Round the nose of a reception robot runs an open slot through which a lidar looks out, and this part is the slot's visible floor. Heights are from the ground: the shell is of 1.5 mm sheet, its lip is at 88 mm and its outline is 572 mm wide with 85 mm corners, its front 86 mm ahead of the lidar's axis, flat over the middle 120 mm and then curving at a 600 mm radius until it falls back at 6 degrees; four M4 pillars end at 147 mm, 84 mm to each side of the middle, 6 and 56 mm behind the lidar's axis; the lidar's head is 50 mm across, and its housing behind the head rises to 139 mm; behind, a wall lies 42 mm from the axis over 63 mm, then slants back at 52 degrees to the middle line and rolls into the shell's sides with a 25 mm inside radius; the roof is at 204 mm. The welded shell can be out by a few millimetres, the part must come out forwards with the lidar in place, and 200 are made a year.

From the lip at 88 the floor has to climb onto pillars that end at 147, and it does so round two corners. That double curve would need a press tool in steel. Vacuum forming 3 mm ABS over one raised tool suits 200 a year.

- **Cove.** A radius of about 71 mm rises from the lip and turns over a 10 mm crown into the flat, 80 mm in. At its steepest it still leans 13 degrees from upright, so it leaves the tool freely.
- **Edge.** The router trims it 3.5 mm short of lip and wall. That gap takes up the shell's error, and a soft strip can close it.
- **Lidar opening.** It is 54 mm wide and open to the rear. The floor can be lifted over the lip and drawn forward past the lidar.
- **Fixing.** Four 5 mm holes for M4 screws leave room for ABS to grow with heat.

The part in build123d (millimetres):

```python
"""Scoop. The dished floor of the lidar slot.

X forward, Y left, Z up from the ground; the lidar's axis stands at x = 316, y = 0."""

import math
from functools import cache
from build123d import *

HALF_L, HALF_W, CORNER_R = 402, 286, 85
NOSE_FLAT, BOW_R, BOW = 60, 600, 6  # the front is flat in the middle and falls back by BOW degrees
SKIN = 1.5
LIP_Z, SLOT_FLOOR, SLOT_ROOF = 88, 150, 204
SLOT_X = 75
SLOT_ANGLE = 52
NICHE_X = 274
SCOOP_T, SCOOP_DEEP, SCOOP_CROWN, SCOOP_HOLE, SCOOP_TIP = 3, 80, 10, 5, SLOT_X + 8
SCOOP_GAP = 3.5
SCOOP_NOSE_R = 6.5
LIDAR_X = 316
LIDAR_HOLE = 54
SCOOP_POSTS = [(x, y) for x in (260, 310) for y in (-84, 84)]


def sin(a):
    return math.sin(math.radians(a))


def cos(a):
    return math.cos(math.radians(a))


def tan(a):
    return math.tan(math.radians(a))


def span(x0, x1, y0, y1, r=0):
    """A rectangle by its edges."""
    with BuildSketch(mode=Mode.PRIVATE) as s:
        with Locations(((x0 + x1) / 2, (y0 + y1) / 2)):
            RectangleRounded(abs(x1 - x0), abs(y1 - y0), r) if r else Rectangle(abs(x1 - x0), abs(y1 - y0))
    return s.sketch


def facet_x(y, inset=0):
    """x of the front's slanted facet at y."""
    return HALF_L - inset / cos(BOW) - (abs(y) - NOSE_FLAT - BOW_R * tan(BOW / 2)) * tan(BOW)


def plan_corners(inset):
    """Corners and radii of the left half of the plan, from the front back."""
    return ([(HALF_L - inset, NOSE_FLAT + (BOW_R - inset) * tan(BOW / 2)), (facet_x(HALF_W - inset, inset), HALF_W - inset), (inset - HALF_L, HALF_W - inset)],
            [BOW_R - inset, CORNER_R - inset, CORNER_R - inset])


@cache
def plan(inset=0):
    """The outline of the base, moved in by inset."""
    left, radii = plan_corners(inset)
    rear = (inset - HALF_L, 0)
    with BuildSketch(mode=Mode.PRIVATE) as s:
        with BuildLine():
            FilletPolyline(rear, *[(x, -y) for x, y in left[::-1]], *left, (inset - HALF_L, 1), radius=radii[::-1] + radii)
            Line((inset - HALF_L, 1), rear)
        make_face()
    return s.sketch


def ahead_of_wall(back=0):
    """The part of the plan that lies ahead of the lidar slot's wall, moved back by so much."""
    x0, niche = SLOT_X - back / sin(SLOT_ANGLE), NICHE_X - back
    y = HALF_W - (niche - x0) * tan(SLOT_ANGLE)
    with BuildSketch(mode=Mode.PRIVATE) as s:
        Polygon((x0, -HALF_W), (HALF_L, -HALF_W), (HALF_L, HALF_W), (x0, HALF_W), (niche, y), (niche, -y), align=None)
    return s.sketch


def scoop_line(sink):
    """Points (inset, z) of the scoop's cove, sink under its face: lip, mid cove, turn, mid crown, top."""
    run, rise = SCOOP_DEEP - SKIN, SLOT_FLOOR - LIP_Z
    a = 2 * math.degrees(math.atan2(rise, run))
    big = run / sin(a) - SCOOP_CROWN
    cove = [(SKIN + (big + sink) * sin(b), LIP_Z + big - (big + sink) * cos(b)) for b in (0, a / 2, a)]
    return cove + [(SCOOP_DEEP - (SCOOP_CROWN - sink) * sin(b), SLOT_FLOOR - SCOOP_CROWN + (SCOOP_CROWN - sink) * cos(b)) for b in (a / 2, 0)]


def scoop_path():
    left, radii = plan_corners(0)
    with BuildLine(mode=Mode.PRIVATE) as path:
        FilletPolyline((0, -HALF_W), *[(x, -y) for x, y in left[1::-1]], *left[:2], (0, HALF_W), radius=radii[1::-1] + radii[:2])
    return path.wire()


def scoop_outline(gap=SCOOP_GAP, inset=SKIN):
    """What lies so far inside the lip and the slot's wall."""
    with BuildSketch(mode=Mode.PRIVATE) as s:
        add(plan(inset + gap))
        add(ahead_of_wall(-gap), mode=Mode.INTERSECT)
        add(span(SCOOP_TIP + gap, HALF_L, -HALF_W, HALF_W), mode=Mode.INTERSECT)
        fillet(s.vertices().filter_by_position(Axis.X, NICHE_X + gap - 1, NICHE_X + gap + 1), SCOOP_NOSE_R)
        with Locations((LIDAR_X - LIDAR_HOLE, 0)):  # open to the rear, so that scoop and lidar come out at the front
            SlotCenterToCenter(2 * LIDAR_HOLE, LIDAR_HOLE, mode=Mode.SUBTRACT)
    return s.sketch


@cache
def slot_floor():
    """The dish from the lip up to the flat, before it is trimmed."""
    face, back = scoop_line(0), scoop_line(SCOOP_T)
    with BuildPart(mode=Mode.PRIVATE) as p:
        with BuildSketch(Plane((0, -HALF_W, 0), (0, 1, 0), (1, 0, 0))):
            with BuildLine():
                for line in (face, back):
                    ThreePointArc(*line[:3])
                    ThreePointArc(*line[2:])
                Line(face[0], back[0])
                Line(face[-1], back[-1])
            make_face()
        sweep(path=scoop_path())
        with BuildSketch(Plane.XY.offset(SLOT_FLOOR)):
            add(plan(SCOOP_DEEP))
            add(span(0, HALF_L, -HALF_W, HALF_W), mode=Mode.INTERSECT)
        extrude(amount=-SCOOP_T)
    return p.part


with BuildPart() as p:
    add(slot_floor())
    extrude(scoop_outline(), amount=SLOT_ROOF, mode=Mode.INTERSECT)
    with Locations(*SCOOP_POSTS):
        Hole(SCOOP_HOLE / 2)

result = p.part
```
